The rear of a delivery robot's column is closed by panels stacked above one another, behind the trays. This one is used twice, at a pitch of 220 mm. Heights are from its lower seam.

- The front shell's edges stand at x = ±193 mm, facing aft.
- Steel uprights have their rear faces 23 mm behind those edges. Screws come through them from the front at x = ±145, at 85 and 185 mm.
- The trays begin 43 mm behind the edges. Their arms, 32 mm wide and 26 mm high, pass through at x = ±145, centred on the upper and the lower seam.
- At 55 mm a sensor board, 204 x 24 mm with screw holes at x = ±95, looks aft through a window of 274 x 23 x 1.5 mm.
- Food and drink run down the back; it is wiped daily.
- 4,000 a year.

Two equal panels per robot share one mould. I choose ABS with a 3 mm wall, drawn aft so that the window's recess and all bosses lie along the draw.

The panel is a shallow trough, 386 mm wide with 40 mm corners, and keeps 0.4 mm to the front shell. Four bosses reach forward to the uprights and take 3.5 mm tapping screws from the front, so no screw shows. A rib runs across the panel between each pair of bosses and ends 2 mm short of them.

Spills decide the upper edge. A tongue 256 mm wide and 1.8 mm thick reaches 6 mm up behind the panel above, so over that width liquid drips past on the outside. It runs up to the notches for the tray arms, half of which lie in each panel with 1 mm of clearance. A spill could run in through that clearance, so I ask the trays' designer to give each arm a strip of closed-cell foam, 2 mm thick and 8 mm wide, over its top and down both sides where it passes the panel. The strip fills the clearance, and spans the wall and the tongue's end, which are 5.2 mm deep together. The arm's underside is an open channel, so the clearance there stays open, sheltered by the arm. A tongue of only 248 mm would leave 4 mm of plain 0.4 mm gap beside each notch, only 22 mm outside the board's end. Beyond the notches the seam runs on round each corner for 51 mm with no tongue, only that gap; this part lies 60 mm clear of the board.

The window lies flush in a recess 1.5 mm deep, over an opening of 170 x 14 mm. Two bosses, 8 mm long, hold the board behind it.

The model, in CadQuery:

```python
"""Middle panel, as the lower of the two stands in the robot.

z is the height above the floor, and the lower seam lies at z = 505. y points aft, and the front shell's edges lie at y = -203.
"""

import math
import cadquery as cq

SIDES = (1, -1)  # the robot's left (+x), then its right
PILOT = 0.8  # of a tapping screw's diameter
WALL = 3
RIB = 1.8
GAP = 0.4  # between two shells
PANE = 1.5  # windows and flaps, and the rebates that they lie in
DRAFT = 1
SEAM_Y = -203
BACK_HALF, BACK_Y, BACK_R = 193, -165, 40
SENSOR_Z, SENSOR_SIZE, SENSOR_R = 560, (275, 24), 3
SENSOR_OPENING = (170, 14)
SENSOR_SCREW_X = 95
SENSOR_BOSS = 8
LAP_HALF, LAP_H, LAP_T = 128, 6, 1.8  # each rear panel reaches up behind the next, to shed spills, from notch to notch
PANEL_SCREW_Z = (590, 690)
TRAY_Z = (530, 750)
TRAY_FLOOR = 12
LUG_W = 32
LUG_DEEP = 38
POST_X = 145
UPRIGHT_Y = -180

PANEL_SEAMS = [z - (TRAY_FLOOR + LUG_DEEP) / 2 for z in TRAY_Z]  # behind the trays
LOW, HIGH = PANEL_SEAMS[0] + GAP / 2, PANEL_SEAMS[1] - GAP / 2


def cone(at, way, d, length, draft=DRAFT):
    """A boss or core pin: d across at its tip, growing along way."""
    root = d / 2 + length * math.tan(math.radians(draft))
    return cq.Workplane(obj=cq.Solid.makeCone(d / 2, root, length, cq.Vector(*at), cq.Vector(*way)))


def pocket(x, z, size, r, depth, reach=12):
    """What a rebate or opening takes out of the back wall: from depth under its outside, outward."""
    return (
        cq.Workplane("XY", origin=(x, BACK_Y - depth, z))
        .box(size[0], reach, size[1], centered=(True, False, True))
        .edges("|Y")
        .fillet(r)
    )


# the wall, from one edge of the front shell round to the other
flat, centre_y, edge_y = BACK_HALF - BACK_R, BACK_Y - BACK_R, SEAM_Y + GAP
inner_r = BACK_R - WALL
outer_x = flat + math.sqrt(BACK_R**2 - (edge_y - centre_y) ** 2)
inner_x = flat + math.sqrt(inner_r**2 - (edge_y - centre_y) ** 2)
outer_k, inner_k = BACK_R * math.sqrt(0.5), inner_r * math.sqrt(0.5)
panel = (
    cq.Workplane("XY", origin=(0, 0, LOW))
    .moveTo(-outer_x, edge_y)
    .threePointArc((-flat - outer_k, centre_y + outer_k), (-flat, BACK_Y))
    .lineTo(flat, BACK_Y)
    .threePointArc((flat + outer_k, centre_y + outer_k), (outer_x, edge_y))
    .lineTo(inner_x, edge_y)
    .threePointArc((flat + inner_k, centre_y + inner_k), (flat, BACK_Y - WALL))
    .lineTo(-flat, BACK_Y - WALL)
    .threePointArc((-flat - inner_k, centre_y + inner_k), (-inner_x, edge_y))
    .close()
    .extrude(HIGH - LOW)
)

# screw bosses, with cored holes for tapping screws
bosses = [((s * POST_X, UPRIGHT_Y, z), 3.5) for s in SIDES for z in PANEL_SCREW_Z]
bosses += [((s * SENSOR_SCREW_X, BACK_Y - WALL - SENSOR_BOSS, SENSOR_Z), 2.9) for s in SIDES]
for (x, y, z), screw in bosses:
    depth = BACK_Y - WALL - y + 0.5
    tip = PILOT * screw - depth * math.tan(math.radians(DRAFT / 2))
    panel = panel.union(cone((x, y, z), (0, 1, 0), 2.1 * screw, depth))
    panel = panel.cut(cone((x, y + depth, z), (0, -1, 0), tip, depth, DRAFT / 2))

# ribs between the bosses
rib_y, rib_h = BACK_Y - 11, 9
rib_root = RIB / 2
rib_tip = rib_root - rib_h * math.tan(math.radians(DRAFT / 2))
for z in PANEL_SCREW_Z:
    rib = (
        cq.Workplane("YZ")
        .polyline([(rib_y, z - rib_tip), (rib_y + rib_h, z - rib_root), (rib_y + rib_h, z + rib_root), (rib_y, z + rib_tip)])
        .close()
        .extrude(POST_X - 6, both=True)
    )
    panel = panel.union(rib)

# a tongue behind the upper edge
y, z = BACK_Y - WALL, HIGH
lap = (
    cq.Workplane("YZ")
    .polyline([(y, z - LAP_H), (y, z), (y - GAP, z), (y - GAP, z + LAP_H), (y - GAP - LAP_T, z + LAP_H), (y - GAP - LAP_T, z - LAP_T)])
    .close()
    .extrude(LAP_HALF, both=True)
)
panel = panel.union(lap)

# the sensor window
panel = panel.cut(pocket(0, SENSOR_Z, SENSOR_SIZE, SENSOR_R, PANE))
panel = panel.cut(pocket(0, SENSOR_Z, SENSOR_OPENING, 3, WALL + 1))

# notches for the trays' lugs
for s in SIDES:
    for z in PANEL_SEAMS:
        panel = panel.cut(pocket(s * POST_X, z, (LUG_W + 2, LUG_DEEP - TRAY_FLOOR + 2), 1, WALL + 2))

result = panel
```
